We need a carrier plate for the floor of a tunnel robot, 100 a year. Positions (across, along) are in mm from the centre of its four supports.

- Supports: 12 mm pillars on the upper face at (±68, ±98), M6 screws from below.
- Pan drive on the upper face at (0, −48): a 52 mm nose passes down through the plate; four M6 screws on an 80 mm circle, at 45 degrees.
- Two motor drivers at (0, 42) and (0, 86), M4 screws 98 mm apart across.
- A circuit board on M3 spacers at (−88 and −58, −23 and 27).

The camera head hangs from the pan drive. An end-buffer hit puts a pitching moment of about 35 N m into the plate. The cover around it leaves 198 mm across and 9 mm below the upper face; other boards begin 128 mm from the centre, fore and aft.

All interfaces lie on one flat face, so this is a laser-cut plate: 6061-T6, 186 × 216 mm with 16 mm corners. That keeps it 6 mm inside the cover on each side and 20 mm short of the other boards.

The buffer hit sets the thickness. With the drive 50 mm from one row of pillars and 146 mm from the other, up to 26 N m bends the plate. Through the nose's hole 133 mm of width remains. At 4.76 mm thick the section is 133 × 4.76² / 6 = 502 mm³, so the stress is about 52 MPa, and a peak of twice that still holds.

The nose has a 52.5 mm hole, and all M6 holes are 6.6 mm. The small M4 and M3 holes are drilled and tapped in a jig, so drivers and board need no nuts in the shallow gap below.

The part in CadQuery (millimetres):

```python
"""Pan plate. x runs across and y along, from the centre of the four supports; the upper face lies at z = -118.5."""

import math
import cadquery as cq

SERVO_DRIVER_Y = (42, 86)
SERVO_DRIVER_HOLES = 49
PAD = -24
AXIS_HOLES = (25, 15)
PAN_GEAR_Z = -87
PAN_FLANGE_T = 7.5
PAN_PCD = 80
PAN_NOSE = 52
PAN_PLATE = (186, 216)
PAN_PLATE_T = 4.76
PILLAR_AT = (68, 98)
PAN_BOARD_AT = (-73, 2)
PAN_PAD_Z = PAN_GEAR_Z + PAD
PAN_PLATE_TOP = PAN_PAD_Z - PAN_FLANGE_T
PAN_Y = -48
CLEAR = {3: 3.4, 4: 4.5, 5: 5.5, 6: 6.6, 10: 11}


def cos(degrees):
    return math.cos(math.radians(degrees))


def corners(x, y):
    return [(a * x, b * y) for a in (-1, 1) for b in (-1, 1)]


def square_on(circle):
    """Four points on a bolt circle, at 45 degrees."""
    return corners(circle / 2 * cos(45), circle / 2 * cos(45))


DRIVER_SCREWS = [(x, y) for y in SERVO_DRIVER_Y for x in (-SERVO_DRIVER_HOLES, SERVO_DRIVER_HOLES)]
# the board stands a quarter turn round
PAN_BOARD_SCREWS = [(PAN_BOARD_AT[0] - y, PAN_BOARD_AT[1] + x) for x, y in corners(*AXIS_HOLES)]

plate = (
    cq.Workplane("XY", origin=(0, 0, PAN_PLATE_TOP))
    .rect(*PAN_PLATE)
    .extrude(-PAN_PLATE_T)
    .edges("|Z")
    .fillet(16)
    .faces(">Z")
    .workplane(origin=(0, 0, PAN_PLATE_TOP))
    .pushPoints([(0, PAN_Y)])
    .hole(PAN_NOSE + 2 * 0.25)
    .pushPoints(corners(*PILLAR_AT) + [(x, PAN_Y + y) for x, y in square_on(PAN_PCD)])
    .hole(CLEAR[6])
    .pushPoints(DRIVER_SCREWS)
    .hole(4)
    .pushPoints(PAN_BOARD_SCREWS)
    .hole(3)
)

result = plate
```
